In six of a servo motor's twelve stator slots, coils of two different phases lie side by side with a free lane 3 mm wide between them. The drive puts 400 V between phases, so a barrier has to stand in that lane. It has 16.7 mm of depth, from the strip that closes the slot to the film on its bottom. The stack is 140 mm long, and moulded fences 10 mm high stand on both of its ends. The barrier goes in lengthwise after winding; then thin resin is drawn in under vacuum and must fill the lane on both sides. The winding may reach 130 °C. That comes to 3,600 a year.

I cut a flat strip of PPSU, 0.5 mm thick, on a steel-rule die. It is stiff enough to be pushed 160 mm down the slot, and it leaves about 1.25 mm of the lane on each side for the resin to flow in.

The width is the full 16.7 mm, so that wires can't meet over or under the edge. The length of 160 mm carries it to the tops of the fences at both ends, because the coils also run close together where they leave the iron. Corners rounded to 1 mm keep it from catching on wire as it slides in. PPSU holds its shape at 130 °C, with its softening point near 220 °C.

The model, in FreeCAD:

```python
"""Phase separator."""

import FreeCAD as App
import Part
from FreeCAD import Vector

LEAD_IN = 1
SHEET_T = 0.5
SHEETS = 280
STACK_L = SHEETS * SHEET_T
SLOT_TOP = 36
SLOT_BOTTOM = 54
LINER_T = 0.25
SEPARATOR_T = 0.5
WEDGE_T = 0.8
WEDGE_FROM = SLOT_TOP + LINER_T
WEDGE_TO = WEDGE_FROM + WEDGE_T
INSULATOR_H = 10
SEPARATOR_L, SEPARATOR_W = STACK_L + 2 * INSULATOR_H, SLOT_BOTTOM - LINER_T - WEDGE_TO

separator = Part.makeBox(SEPARATOR_L, SEPARATOR_W, SEPARATOR_T,
                         Vector(-SEPARATOR_L / 2, -SEPARATOR_W / 2, 0))
corners = [e for e in separator.Edges if abs(e.CenterOfMass.z - SEPARATOR_T / 2) < 1e-4]
separator = separator.makeFillet(LEAD_IN, corners)

result = separator
Part.show(result)
```
